The outer shell of a garden robot floats on four mounts, and this piece holds it down at each while letting it glide. It works under a 4 mm plastic wall with a slot 18 mm long and 8.5 to 14 mm wide; a 4.2 mm screw from below, with an 8 mm head, ties it to a pad on the wall's upper face, the datum. The shell moves 5 mm each way along the slot and up to 3 mm across the widest slots, and may pull up with 333 N at slots up to 9.6 mm wide. A return spring, 8 mm outside and 6.2 mm inside, lies along the slot 8.2 mm below the datum, between this piece and a wall 32 mm from the screw. The chamber reaches 14.5 mm the other way and 14 mm to each side. Yearly need: 200,000.

It must slide dry for years, so I mould it in acetal. An 8 mm sleeve passes the slot and meets the pad. It is 4.3 mm long above the slider's shoulder, against a wall of 4 mm, so the screw can be tightened fully and 0.3 mm of play remains.

Below the wall, a 16 × 21 mm box spans the slot. Its 21 mm still overlaps both edges of a 14 mm slot when it is 3 mm off centre. Under the 333 N pull, the screw head tries to punch through the 1.9 mm roof: 333 / (π × 8 × 1.9) = 7 MPa, which is low for acetal. The box is hollow below, with 2 mm walls, so it moulds without sinks.

A tongue, 4.8 × 2.6 mm, lies inside the spring and keeps it from buckling. It ends 23 mm from the screw, so it clears the end wall at full travel.

The model, in FreeCAD:

```python
"""Slider. Holds the shell down in a slot of the wall, whose upper face is at z = 0; the tongue takes the return spring."""

import math
import FreeCAD as App
import Part
from FreeCAD import Vector

WALL = 4
DRAFT = math.tan(math.radians(1))
CLEAR = {2.9: 3.2, 3.5: 3.9, 4: 4.5, 4.2: 4.6, 4.8: 5.2}
MOUNT_SLEEVE = 8
SPRING_Z, SLIDER_SEAT = -8.2, -6.2  # heights from the wall's upper face
SLIDER_BOX = (16, 21)


def oblong(x0, x1, y0, y1, radius):
    return [(x0, y0, radius), (x1, y0, radius), (x1, y1, radius), (x0, y1, radius)]


def centred(size, radius):
    return oblong(-size[0] / 2, size[0] / 2, -size[1] / 2, size[1] / 2, radius)


def outline(corners, z=0, inset=0):
    """The rounded outline through square corners (x, y, radius), counter-clockwise, drawn in by inset."""
    points, arcs = [Vector(x, y, z) for x, y, _ in corners], []
    for k, corner in enumerate(points):
        a = (corner - points[k - 1]).normalize()
        b = (points[(k + 1) % len(points)] - corner).normalize()
        corner = corner + (b - a) * inset
        radius = corners[k][2] - inset
        middle = corner + (b - a) * (radius * (1 - math.sqrt(0.5)))
        arcs.append((corner - a * radius, middle, corner + b * radius))
    edges = []
    for k, arc in enumerate(arcs):
        edges.append(Part.Arc(*arc).toShape())
        edges.append(Part.LineSegment(arc[2], arcs[(k + 1) % len(arcs)][0]).toShape())
    return Part.Wire(edges)


def drafted(corners, root, tip, inset=0, draft=DRAFT):
    """A solid on that outline, which narrows by its draft from height root to height tip."""
    return Part.makeLoft([outline(corners, root, inset), outline(corners, tip, inset + draft * abs(tip - root))], True, True)


def slab(corners, z0, z1):
    return Part.Face(outline(corners, z0)).extrude(Vector(0, 0, z1 - z0))


low, box = SPRING_Z - 1.3, centred(SLIDER_BOX, 3)

part = drafted(box, low, -WALL - 0.3).fuse(slab(oblong(7, 23, -2.4, 2.4, 1), low, SPRING_Z + 1.3)).removeSplitter()

sleeve = Part.makeCylinder(MOUNT_SLEEVE / 2, -0.3 - SLIDER_SEAT, Vector(0, 0, SLIDER_SEAT))
sleeve = sleeve.fuse(Part.makeCone(MOUNT_SLEEVE / 2, MOUNT_SLEEVE / 2 - 0.3, 0.3, Vector(0, 0, -0.3)))
part = part.fuse(sleeve).removeSplitter()

part = part.cut(drafted(box, low, SLIDER_SEAT, 2))
part = part.cut(Part.makeCylinder(CLEAR[4.2] / 2, -low, Vector(0, 0, low)))

result = part.removeSplitter()
Part.show(result)
```
